Four of these stand round a 34 mm hub and turn the clamping screw of an antechamber door by hand. The hub has a 10 mm hole, 7 mm deep, for each, and the joint never has to come apart. Its outer end takes a bought plastic grip, 35 mm long and 15 mm thick, with an M8 thread 22 mm deep. The screw needs up to 5 N m, which two hands on opposite grips should manage with at most 25 N each, though one hand may do it alone. The hub's axis is the door's centre, and nothing may reach further than 140 mm from it. 800 a year, wiped with ethanol.

Two hands at 25 N give 5 N m if the middle of each grip is at least 100 mm from the hub's axis. A shank of 84 mm, with 7 in the hub and 77 outside, puts it at about 110, and the grip ends inside the 140 mm limit.

The shank is plain 10 mm 304 bar, which fills the hub's hole and is welded there. One hand alone needs 45 N, which acts over 94 mm at the hub's surface: 4.3 N m, or 43 MPa. Turning is needed only at the tip, which is 19 mm long with an M8 thread and fits inside the grip's 22. A relief 6.2 mm in diameter and 2.5 long separates thread and shank, so the grip screws right up to the shoulder and is steadied by it. Bending at the relief is about 34 MPa. A chamfer starts the thread.

The part in build123d (millimetres):

```python
"""Spoke. Z = 0 is at the hub's surface, 17 mm from the hub's axis; Z runs outward."""

from build123d import *

ON_BASE = (Align.CENTER, Align.CENTER, Align.MIN)
SPOKE_D = 10
SPOKE_ROOT = 7
SPOKE_L = 84
SPOKE_TIP = (8, 19)
SPOKE_RELIEF = (6.2, 2.5)


def stack(steps, z=0):
    """Adds round steps (diameter, length), one on the other."""
    for d, length in steps:
        with Locations((0, 0, z)):
            Cylinder(d / 2, length, align=ON_BASE)
        z += length


shank = SPOKE_L

d, length = SPOKE_TIP
with BuildPart() as spoke:
    stack([(SPOKE_D, shank), SPOKE_RELIEF, (d, length - SPOKE_RELIEF[1])], -SPOKE_ROOT)
    chamfer(spoke.edges().group_by(Axis.Z)[-1], 0.9)

result = spoke.part
```
